- Purpose: hold the plug through which the last oil and any water leave a transformer tank, at its lowest place.
- Datum: the underside of the tank's floor, on the axis of a 22 mm hole in it. The floor is 4 mm mild steel; the joint with it must be oil-tight.
- Plug: M20 x 1.5, with a thread that ends 14 mm from its shoulder. The head is 25 mm across and 4 mm high, and takes a 10 mm hexagon key from below.
- Seal: a flat copper ring, 20.2 x 24 x 1.5 mm, under the plug's head.
- Pressure: 0.32 bar at most, or about 10 N on the plug.
- Room: the ground is 70 mm below the floor.
- Outdoors, with warm mineral oil inside.
- 500 a year.

A 4 mm floor is too thin to hold an M20 plug, so the thread needs a boss of its own. It is turned from S235 bar, which welds to the floor, and tapped right through.

**Height, 18 mm.** With its 1.5 mm ring in place the plug enters 12.5 mm. That leaves 5.5 mm of boss beyond its tip, so the plug never reaches the floor. Its head ends 46.5 mm above the ground, which leaves room for the key.

**Diameter, 36 mm.** The boss overlaps the floor's hole by 7 mm all round, so the weld runs well away from the hole, and there are 8 mm of wall round the thread.

**Lower face.** It is turned flat and left unpainted, because the copper ring seals on it. A 0.5 mm chamfer at the thread's mouth lets the plug start and still leaves the ring a land from 21 to 24 mm.

The model, in CadQuery:

```python
"""Residue boss, drawn upside down: z = 0 is the underside of the tank's floor, and Z points down to the face that the copper ring seals on."""

import cadquery as cq

EDGE = 0.5  # chamfer on turned edges and at the mouths of threads
RESIDUE_BOSS_D = 36
RESIDUE_BOSS_H = 18
PLUG_D = 20

size = PLUG_D
outside = RESIDUE_BOSS_D
height = RESIDUE_BOSS_H

boss = (
    cq.Workplane("XY")
    .circle(outside / 2)
    .circle(size / 2)
    .extrude(height)
    .faces(">Z")
    .edges()
    .chamfer(EDGE)
)

result = boss
```
